We need the floor of a wall-hung cooler. It carries a shaking compressor and closes the casing from below. Dimensions are in mm from the centre line (right positive, seen from the room), the back plate's rear face and the underside.

- Compressor: 4.4 kg, centred 92 out, on four M5 studs at -124 and -40 across, 56 and 128 out
- Back plate: 1.2 thick, with side flanges 18 deep, inner faces at ±140.7; permanent joint
- Bolt nuts on the plate: 11 across, at ±132.5, 21.5 up
- Cover nuts inside the flanges: 7.9 across, 8 out, 18 up
- Cover's inside: ±142.5 across, 152 out, front corners cut off by 15
- Drain stub: 12 across, at 58.5 across, 25 out; a 16 mm hose slips over it from below
- An M4 earth stud near the right side
- No opening admits a 12 mm finger
- Indoors; 3,000 a year

The compressor tries to tip the floor off the back plate: 4.4 kg x 9.81 x 92 mm is 4 N·m. The sides therefore rise to 100 mm at the wall as gussets, each spot welded three times to the plate's flange. Over that height the moment becomes a pull of about 40 N. Over the 25 mm rear rim alone it would be 160 N.

The part is 1.2 mm steel DC01, laser-cut, folded, and powder coated together with the back plate. Front and sides have upstands at least 15 mm high, which stiffen the floor where the studs shake it. The front one stays 1 mm inside the cover, and the floor's corners follow the cover's chamfers.

The rear rim ends 124 mm from the centre, 3 mm short of the bolt nuts. A round-ended notch in each side leaves 1 mm round the cover's lowest nut.

The drain hole is 20 mm. That leaves 2 mm round the hose, and 4 mm round the bare stub, too little for a finger.

The part in build123d (millimetres):

```python
"""Base."""

from itertools import pairwise
from math import radians, tan
from build123d import *

SHEET, HEAVY, SEAM, FLANGE = 1, 1.2, 0.2, 15
COVER_PLAY = 0.6
SIDES = (-1, 1)
WIDTH, DEPTH, HEIGHT, CHAMFER = 287, 153, 460, 15
COVER_SCREWS = [(-8, z) for z in (18, HEIGHT / 2, HEIGHT - 18)]
BACK_X = WIDTH / 2 - SHEET - COVER_PLAY
BACK_FLANGE = 18
BACK_Y = -HEAVY
BASE_RIM, GUSSET = 25, 100
BOX_LEFT = -21
BOX_RIGHT = 138
HOSE_HOLE = 20
DRAIN = Vector((BOX_LEFT + BOX_RIGHT) / 2, -25)
COMPRESSOR_AT = Vector(-82, -92, HEAVY)
FOOT_PITCH = (84, 72)
FEET = [(s * FOOT_PITCH[0] / 2, t * FOOT_PITCH[1] / 2) for s in SIDES for t in SIDES]
BASE_STUD = Vector(BACK_X - 2 * HEAVY, -95, 24)
LEFTWARD = Rot(Y=-90)


def flat(plane, outline, start, t=SHEET):
    """A flat piece of sheet."""
    with BuildPart() as part:
        with BuildSketch(plane.offset(start)):
            Polygon(*outline, align=None)
        extrude(amount=t, dir=plane.z_dir)
    return part.part


def bent(plane, corners, start, end, t=SHEET, closing=(), radius=None):
    """A folded strip, its metal to the left of the corners. Closing legs are wider, to shut a box's seams."""
    r, ways = radius or t, [(Vector(b) - Vector(a)).normalized() for a, b in pairwise(corners)]
    setbacks = [0, *[(r + t if u.cross(v).Z > 0 else r) * tan(radians(u.get_angle(v) / 2)) for u, v in pairwise(ways)], 0]
    legs = []
    for (a, b), way, (before, after) in zip(pairwise(corners), ways, pairwise(setbacks)):
        a, b, left = Vector(a) + way * before, Vector(b) - way * after, Vector(-way.Y, way.X) * t
        legs.append([a, b, b + left, a + left])
    with BuildPart() as part:
        with BuildSketch(plane.offset(start)):
            with BuildLine():
                Line(legs[0][0], legs[0][3])
                for leg in legs:
                    Line(leg[0], leg[1])
                    Line(leg[3], leg[2])
                for (leg, following), way in zip(pairwise(legs), ways):
                    TangentArc(leg[1], following[0], tangent=way)
                    TangentArc(leg[2], following[3], tangent=way)
                Line(legs[-1][1], legs[-1][2])
            make_face()
        extrude(amount=end - start, dir=plane.z_dir)
        for i in closing:
            add(flat(plane, legs[i], start - t + SEAM, end - start + 2 * (t - SEAM)))
    return part.part


side, front, fold = BACK_X - HEAVY, 2 * SHEET - DEPTH, 2 * HEAVY
side_end, front_end, rear = CHAMFER + 2 * SHEET - DEPTH, WIDTH / 2 - CHAMFER - 2 * SHEET, BACK_Y - fold
with BuildPart() as part:
    add(flat(Plane.XY, [(0, rear), (0, front + fold), (front_end + fold, front + fold), (side - fold, side_end - fold), (side - fold, rear)], 0, HEAVY))
    add(bent(Plane.XZ, [(0, 0), (side, 0), (side, FLANGE)], -rear, -side_end, HEAVY))
    add(flat(Plane.YZ, [(side_end, FLANGE), (rear, FLANGE), (rear, GUSSET), (-BACK_FLANGE, GUSSET)], side - HEAVY, HEAVY))
    add(bent(Plane.YZ, [(front, FLANGE), (front, 0), (BACK_Y, 0), (BACK_Y, BASE_RIM)], 0, front_end - fold, HEAVY))
    with BuildSketch(Plane.YZ.offset(side)), Locations((0, COVER_SCREWS[0][1])):  # clears the cover's nut
        SlotOverall(26, 10)
    extrude(amount=-HEAVY, mode=Mode.SUBTRACT)
    mirror(about=Plane.YZ)
    with Locations(COMPRESSOR_AT), Locations(FEET):
        Hole(2.5)
    with Locations(DRAIN):
        Hole(HOSE_HOLE / 2)
    with Locations(Pos(BASE_STUD) * LEFTWARD):
        Hole(2, HEAVY)

result = part.part
```
